Six cables leave an electronics case in a backpack, and a snag on any of them must not pull on the plugs behind. Two pieces facing each other across the cables will grip them; design that piece, 40 a year. Measured from the middle of the row, the cables lie on both sides at 8 mm (3.5 mm thick), 17 mm (5 mm) and 28 mm (7 mm), all with their centres 8 mm above the case's flat lid. The lid has M3 threaded inserts at 0 and 37 mm to either side, and a free strip 17 mm wide. The jackets are soft and must not be cut.

The cable pattern is symmetrical, so one shape turned over serves as both halves. Each is 84 by 12 by 8 mm, and the 8 mm brings the joint to the cables' centres.

The grooves are 0.5 mm smaller than the cables: 6.5, 4.5 and 3 mm across when closed. That squeeze is the grip. It also means that each cable stands 0.25 mm over its groove on both sides as the halves close, where square edges could nip and cut a soft jacket. The grooves' long edges are therefore rounded to a 0.5 mm radius, which leaves each groove about 0.4 mm wider than its cable at the joint. At both ends each groove opens by 2 mm in diameter over 1.5 mm, so a cable pulled sideways does not bend over a sharp edge.

Three 4.1 mm holes match the inserts. The middle one keeps the long piece from bowing away from the thin cables beside it.

At 40 a year a mould makes no sense. PA12 printed from powder needs no supports in the grooves, and at least 3.75 mm of material remains behind the largest one, at its mouths.

The model, in CadQuery:

```python
"""Lead clamp."""

import cadquery as cq

SIDES = (-1, 1)
LID_HOLE = 4.1
CLAMP_SIZE = (84, 12, 8)
CLAMP_SCREWS = (-37, 0, 37)
CLAMP_SQUEEZE = 0.5
CLAMP_ROUND = 0.5  # on the grooves' long edges, so that they don't nip the jackets
SPARE_LOOPS = {  # only the last number of each counts here: how far from the middle the lead is clamped
    "motor": (-166, 80, 70, -70, 28), "encoder": (-148, 54, 80, -50, 17), "sensor": (-178, 2.5, 82, -60, 8),
}
MOTOR_LEAD, ENCODER_LEAD, SENSOR_LEAD = 6, 4, 3.5
HIP_LEADS = {"motor": MOTOR_LEAD + 1, "encoder": ENCODER_LEAD + 1, "sensor": SENSOR_LEAD}  # thickness of each lead where it is clamped


def make_lead_clamp():
    """One of two like halves, with its grooves up; z = 0 is the joint, 8 mm above the lid. Screwed shut, they squeeze the jackets of all six leads."""
    length, width, height = CLAMP_SIZE
    clamp = (
        cq.Workplane("XY")
        .rect(length, width)
        .extrude(-height)
        .edges("|Z")
        .fillet(2)
        .faces(">Z")
        .workplane(origin=(0, 0, 0))
        .pushPoints([(x, 0) for x in CLAMP_SCREWS])
        .hole(LID_HOLE)
    )
    grooves = [(s * SPARE_LOOPS[name][-1], lead - CLAMP_SQUEEZE) for name, lead in HIP_LEADS.items() for s in SIDES]
    for x, bore in grooves:
        clamp = clamp.cut(cq.Workplane("ZX", origin=(x, -width / 2, 0)).circle(bore / 2).extrude(width))
    clamp = (
        clamp.edges("|Y")
        .edges(">Z")
        .filter(lambda e: abs(e.Center().x) < length / 2 - 1)  # all but the two at the piece's own ends
        .fillet(CLAMP_ROUND)
    )
    for x, bore in grooves:  # the mouths: each cone meets its groove 1.5 deep, and the cutter runs on clear inside it
        profile = [(0, 0), (bore + 2, 0), (bore - 2, 3), (bore - 2, width - 3), (bore + 2, width), (0, width)]
        mouths = (
            cq.Workplane("ZY", origin=(x, -width / 2, 0))
            .polyline([(d / 2, y) for d, y in profile])
            .close()
            .revolve(360, (0, 0, 0), (0, 1, 0))
        )
        clamp = clamp.cut(mouths)
    return clamp


result = make_lead_clamp()
```
